The grinding chamber of a benchtop spice mill stands on its motor. Heights are in mm from the motor's face, bearings from the powder outlet.

- Motor: Ø95 recess, 4 deep; four M8 on Ø115, the first at 56°.
- Shaft Ø25, with a 25 × 40 × 7 seal from height 4. The rotor's underside, at 8, has a Ø50 recess up to 13.
- Liner: Ø163.8 × 82.8, standing at height 6; a Ø4 dowel at −37°, height 11, keys it.
- Lid: Ø200, seated at 89 on a silicone ring of 168 × 3.5.
- Outlet: 66 × 64, centred at 42, with a 77 × 74 duct welded round it.
- Tap water at up to 1 bar cools the wall. A separate band, welded on, holds it in.
- Food contact: no rust, no paint.
- With the duct on, only the shop's one vertical lathe can swing it.
- 1,500 a year.

Rim, seal collar and water recess would be slow to cut from solid, so the bowl is investment cast in 304. Band and duct are welded to the raw casting. All fits are then turned in one visit to the vertical lathe, which cuts the weld distortion away.

The wall is 3 mm thick behind a recess 5.7 mm deep that runs 275° round. Water at 1 bar presses it with only 0.1 × 85 / 3 = 2.8 MPa. At the outlet an 80° sector stays solid, 11 mm thick, for the duct's weld, the band's ends and the dowel.

The floor is 6 mm thick at the bolting flange, to take the M8 countersinks, and 3.5 in the webs on both sides of it. The seal's collar stands 5 mm above the floor and reaches into the rotor's recess, so powder must climb to reach the seal. A groove 2.7 mm deep lets the lid squeeze its ring by 0.8 before metal meets metal. The band's lower weld has a 2.5 mm groove, which keeps it above the faced underside.

CAD program (CadQuery, mm):

```python
"""Bowl."""

import math
import cadquery as cq

LEAD_IN = 0.5
CAST_R = 2
CLEARANCE = {3: 3.4, 4: 4.5, 5: 5.5, 6: 6.6, 8: 9, 16: 16.5}  # holes that a thread passes through
BOX_AZ = -124
FOOT_H = 15
BASE_H = 47
STEP_H = 5
JACKET_H = 231.5
JACKET_Z = FOOT_H + BASE_H + STEP_H
JACKET_END_PLAY = 0.5  # under the chamber, which seats on the motor alone
FLANGE_SPIGOT_D, FLANGE_SCREW_AT, FLANGE_SCREWS = 95, 57.5, 4  # spigot and hole circle of IEC 90 B14
SPOUT_AZ = 180
BOWL_Z, BOWL_H, BOWL_D, BOWL_BORE = JACKET_Z + JACKET_H + JACKET_END_PLAY, 89, 186, 164
RIM_D = 200
RIM_H = 10
RIM_BLEND = 1
LAND_D, LAND_H = 183, 2  # the raised middle of the rim, which the lid is clamped on
RING_BORE = 168
RING_GROOVE_W = 4.6
RING_GROOVE_H = 2.7
RING_GROOVE_AT = RING_BORE / 2 + 0.2  # the ring is stretched onto the groove's inner wall
FLOOR_T, FLOOR_WEB_T, BOWL_FLANGE_D, BOWL_SPIGOT_H, BOWL_SPIGOT_BORE = 6, 3.5, 134, 3, 88
BOWL_COUNTERSINK = 18  # ISO 10642 M8
SEAL_D = 40
SEAL_H = 7
SEAL_Z = 303
SEAL_EYE_D = 33
SEAL_BOSS_D = 48
OUTLET_ARC, OUTLET_W, OUTLET_H, OUTLET_R, OUTLET_Z = 80, 66, 64, 5, 341  # solid part of the wall, and its window
DOWEL_D, DOWEL_L, DOWEL_ANGLE, DOWEL_Z = 4, 14, -37, 310  # keys the liner; plug-welded from outside
BOWL_WALL, BAND_T, BAND_LAP = 3, 2.28, 3  # the water runs between wall and band
SEAM_BEVEL = 2.5  # groove for the band's lower weld, which lies above the faced underside
BAND_H, BAND_ARC = BOWL_H - RIM_H - RIM_BLEND, 360 - OUTLET_ARC - 0.8
SIDES = (-1, 1)


def polar(radius, az):
    return radius * math.cos(math.radians(az)), radius * math.sin(math.radians(az))


def evenly(count, start=0):
    """Bearings at even steps round the shaft."""
    return [start + k * 360 / count for k in range(count)]


def half_section(*corners):
    """Radii and heights of a round piece; a corner's third number rounds it."""
    points = [c[:2] for c in corners]
    sketch = cq.Sketch().polygon(points + points[:1])
    for c in corners:
        if len(c) > 2:
            sketch = sketch.reset().vertices(cq.NearestToPointSelector((*c[:2], 0))).fillet(c[2])
    return cq.Workplane("XZ").placeSketch(sketch.reset())


def arc_wall(inner, outer, arc, z=0):
    """Part of a ring, evenly about +x."""
    return (
        cq.Workplane("XY", origin=(0, 0, z))
        .moveTo(*polar(inner, -arc / 2))
        .threePointArc((inner, 0), polar(inner, arc / 2))
        .lineTo(*polar(outer, arc / 2))
        .threePointArc((outer, 0), polar(outer, -arc / 2))
        .close()
    )


def water_room():
    arc, floor = BAND_ARC - math.degrees(4 * BAND_LAP / BOWL_D), SEAM_BEVEL + BAND_LAP
    return (
        arc_wall(BOWL_BORE / 2 + BOWL_WALL, RIM_D / 2, arc, floor)
        .extrude(BAND_H - BAND_LAP - floor)
        .edges()
        .fillet(CAST_R)
        .rotate((0, 0, 0), (0, 0, 1), 180)
    )


bore, wall, rim, land, seal, eye = [d / 2 for d in (BOWL_BORE, BOWL_D, RIM_D, LAND_D, SEAL_D, SEAL_EYE_D)]
boss, hollow, spigot, flange, ledge = SEAL_BOSS_D / 2, BOWL_SPIGOT_BORE / 2, FLANGE_SPIGOT_D / 2 - 0.02, BOWL_FLANGE_D / 2, wall - BAND_T
shoulder, mouth, web = SEAL_Z - BOWL_Z, SEAL_Z + SEAL_H - BOWL_Z, FLOOR_T - FLOOR_WEB_T
under, brim, blend = BOWL_H - RIM_H, BOWL_H - LAND_H, 1.5
body = half_section(
    (boss + 1, FLOOR_T), (boss, FLOOR_T + 1), (boss, mouth - LEAD_IN), (boss - LEAD_IN, mouth),  # collar
    (seal + 0.3, mouth), (seal, mouth - 1), (seal, shoulder), (eye, shoulder), (eye, 0.5), (boss, 0.5), (boss + 1, web, blend),  # seal seat
    (hollow - 1, web, blend), (hollow, -BOWL_SPIGOT_H), (spigot - LEAD_IN, -BOWL_SPIGOT_H), (spigot, LEAD_IN - BOWL_SPIGOT_H),  # spigot
    (spigot, 0), (flange, 0), (flange + 2, web, blend), (bore - 3, web, blend), (bore - 1, 0),  # underside
    (ledge - SEAM_BEVEL, 0), (ledge, SEAM_BEVEL),  # weld groove
    (ledge, under, RIM_BLEND), (rim, under, 3), (rim, brim, CAST_R), (land, brim, RIM_BLEND), (land, BOWL_H),  # rim
    (bore + LEAD_IN, BOWL_H), (bore, BOWL_H - LEAD_IN), (bore, FLOOR_T),  # liner seat
).revolve(360, (0, 0, 0), (0, 1, 0))

# the band's ends are welded against it
step = (
    arc_wall(ledge - 1, ledge, OUTLET_ARC + 2)
    .extrude(under)
    .union(arc_wall(ledge - 1, ledge + 1, OUTLET_ARC).extrude(under))
)
step = step.newObject([
    step.edges(cq.NearestToPointSelector((*polar(ledge, s * OUTLET_ARC / 2), under / 2))).val() for s in SIDES
]).fillet(0.6)

sunk = ledge - SEAM_BEVEL - 1
outlet_wall = (
    half_section((sunk, 0), (wall, 0), (wall, under, RIM_BLEND), (wall + 3, under), (wall + 3, under + 1), (sunk, under + 1))
    .revolve(OUTLET_ARC, (0, 0, 0), (0, 1, 0))
    .rotate((0, 0, 0), (0, 0, 1), -OUTLET_ARC / 2)
)
water = water_room()
window = (
    cq.Workplane("YZ", origin=(0, 0, OUTLET_Z - BOWL_Z))
    .rect(OUTLET_W, OUTLET_H)
    .extrude(RIM_D)
    .edges("|X")
    .fillet(OUTLET_R)
)
ring_groove = (
    cq.Workplane("XY", origin=(0, 0, BOWL_H))
    .circle(RING_GROOVE_AT + RING_GROOVE_W)
    .circle(RING_GROOVE_AT)
    .extrude(-RING_GROOVE_H)
)
bowl = body.union(step).union(outlet_wall).cut(water).cut(window).cut(ring_groove)

bowl = (
    bowl.copyWorkplane(cq.Workplane("XY", origin=(0, 0, FLOOR_T)))
    .pushPoints([polar(FLANGE_SCREW_AT, az) for az in evenly(FLANGE_SCREWS, BOX_AZ - SPOUT_AZ)])
    .cskHole(CLEARANCE[8], BOWL_COUNTERSINK, 90)
)

dowel_plane = cq.Plane(
    origin=(*polar(BOWL_D / 2, DOWEL_ANGLE), DOWEL_Z - BOWL_Z),
    xDir=(*polar(1, DOWEL_ANGLE + 90), 0),
    normal=(*polar(1, DOWEL_ANGLE), 0),
)
bowl = bowl.copyWorkplane(cq.Workplane(dowel_plane)).hole(DOWEL_D, DOWEL_L)

result = bowl
```
